- Joins one landing leg to the flat underside of a drone's body.
- Datum: where the leg's axis meets the underside.
- The leg is a 20 mm tube with a 1.5 mm wall, leaning 23 degrees from vertical, foot outward. Its top end stops 7.3 mm short of the datum, measured along its axis.
- A 4.5 mm hole crosses the leg 30 mm from the datum, running fore and aft, for an M4 bolt.
- In the underside are four M4 threads, at ±11 mm across the aircraft and ±17.5 mm along it.
- A hard landing pushes the leg up with at most 272 N. In flight the leg pulls with up to 150 N.
- The leg must be replaceable.
- Wet grass, dust, 0 to 40 °C. 12,000 are needed a year.

Landing pushes and flight pulls, so each direction gets its own path. The push goes from the tube's end onto a shoulder, where the bore narrows from 20.1 to 16 mm. The pull goes through the M4 cross bolt, which also lets the leg come out.

The collar reaches 48 mm down the leg and grips about 41 mm of tube, twice its diameter, to steady it against side knocks. It is 27 mm across at the top and tapers slightly, which leaves a wall of 2.9 to 3.3 mm. A 36 x 46 mm flange, 3.5 mm thick, lies flat on the body, and gussets tie its two ends to the collar.

PA6-GF30 is injection moulded. The mould opens along the leg's axis and parts at the slanted flange, so collar and bore need no slides. The bore is moulded undersize and drilled to fit. Cross hole and flange holes are drilled in the same jig, because they run at other angles than the mould's opening.

CAD program (FreeCAD, mm):

```python
"""Leg socket. The origin is the datum; Z runs up the leg, 23 degrees from vertical, and X points outward."""

import math
import FreeCAD as App
import Part
from FreeCAD import Vector

RIB_DRAFT = 0.6  # degrees
M4_CLEAR = 4.5
LEAD_IN = 1
TUB_Z = 705
SKID_Z = 18
SPLAY = 23
LEG_D = 20
LEG_BORE = 20.1
FLOOR_STATION = (TUB_Z - SKID_Z) / math.cos(math.radians(SPLAY))
LEG_TO = 739
SOCKET_L, SOCKET_BOLT, COLLAR_D = 48, 30, 27
SOCKET_STOP, SOCKET_NECK = LEG_TO - FLOOR_STATION, 16  # the shoulder on which the leg stops
SOCKET_FLANGE, SOCKET_T = (36, 46), 3.5
SOCKET_SCREWS = [(x, y) for x in (-11, 11) for y in (-17.5, 17.5)]


def tan(degrees):
    return math.tan(math.radians(degrees))


def post(z0, z1, d, lean=0):
    """A round boss or hole on the leg's axis, d across at z0 and narrowing toward z1."""
    high, foot, way = abs(z1 - z0), Vector(0, 0, z0), Vector(0, 0, z1 - z0)
    if lean:
        return Part.makeCone(d / 2, d / 2 - high * tan(lean), high, foot, way)
    return Part.makeCylinder(d / 2, high, foot, way)


def cross_hole(start, way, d, depth):
    return Part.makeCylinder(d / 2, depth, start, way)


def countersink(start, way, d, hole_d):
    """A 90 degree cone, d across at start."""
    return Part.makeCone(d / 2, hole_d / 2, (d - hole_d) / 2, start, way)


FLOOR = App.Placement(Vector(0, 0, 0), App.Rotation(Vector(0, 1, 0), SPLAY))  # the fuselage's underside, as a leg socket sees it
FLOOR_NORMAL = FLOOR.Rotation.multVec(Vector(0, 0, 1))


def rectangle(length, width, z):
    x, y = length / 2, width / 2
    return Part.makePolygon([Vector(-x, -y, z), Vector(x, -y, z), Vector(x, y, z), Vector(-x, y, z), Vector(-x, -y, z)])


def rounded_rectangle(length, width, r):
    x, y = length / 2 - r, width / 2 - r
    corners = [(x, y, 0), (-x, y, 90), (-x, -y, 180), (x, -y, 270)]
    arcs = [Part.makeCircle(r, Vector(cx, cy, 0), Vector(0, 0, 1), a, a + 90) for cx, cy, a in corners]
    edges = []
    for arc, following in zip(arcs, arcs[1:] + arcs[:1]):
        start = arc.valueAt(arc.LastParameter)
        end = following.valueAt(following.FirstParameter)
        edges += [arc, Part.makeLine(start, end)]
    return Part.Wire(edges)


def leaning_plate(size):
    """A plate under the slanted floor; its edges run along the leg, with draft."""
    outlines = []
    for drop, less in ((0, 0), (SOCKET_T / FLOOR_NORMAL.z, 0.4)):
        outline = rounded_rectangle(size[0] - less, size[1] - less, 5 - less / 2)
        outline.Placement = App.Placement(Vector(0, 0, -drop), FLOOR.Rotation)
        outlines.append(outline)
    return Part.makeLoft(outlines, True, True)


def leg_bore(length, bolt, end, d, moulded):
    if moulded:
        return [post(-length, end, LEG_BORE - 0.3, RIB_DRAFT)]
    return [
        post(-length, end, d),
        cross_hole(Vector(0, -LEG_D, -bolt), Vector(0, 1, 0), M4_CLEAR, 2 * LEG_D),
    ]


moulded = False

gussets = Part.makeLoft(
    [
        rectangle(thick, wide, z)
        for z, thick, wide in ((-2, 3, SOCKET_FLANGE[1] - 2), (-22, 2.4, COLLAR_D - 3))
    ],
    True,
    True,
)

socket = gussets.fuse(post(8, -SOCKET_L, COLLAR_D, RIB_DRAFT))
above_floor = Part.makeBox(100, 100, 50, Vector(-50, -50, 0)).transformed(FLOOR.toMatrix())
socket = socket.cut(above_floor)
socket = socket.fuse(leaning_plate(SOCKET_FLANGE)).removeSplitter()

holes = leg_bore(SOCKET_L, SOCKET_BOLT, SOCKET_STOP, LEG_BORE, moulded)
holes.append(post(SOCKET_STOP, 10, SOCKET_NECK, RIB_DRAFT))
if not moulded:
    holes.append(post(SOCKET_STOP, SOCKET_STOP + 2, LEG_BORE, 59))  # the shoulder is the drill's cone
    holes.append(countersink(Vector(0, 0, -SOCKET_L), Vector(0, 0, 1), LEG_BORE + 2 * LEAD_IN, LEG_BORE))
    for x, y in SOCKET_SCREWS:
        holes.append(cross_hole(FLOOR.multVec(Vector(x, y, 1)), -FLOOR_NORMAL, M4_CLEAR, SOCKET_T + 2))
for hole in holes:
    socket = socket.cut(hole)

result = socket.removeSplitter()
Part.show(result)
```
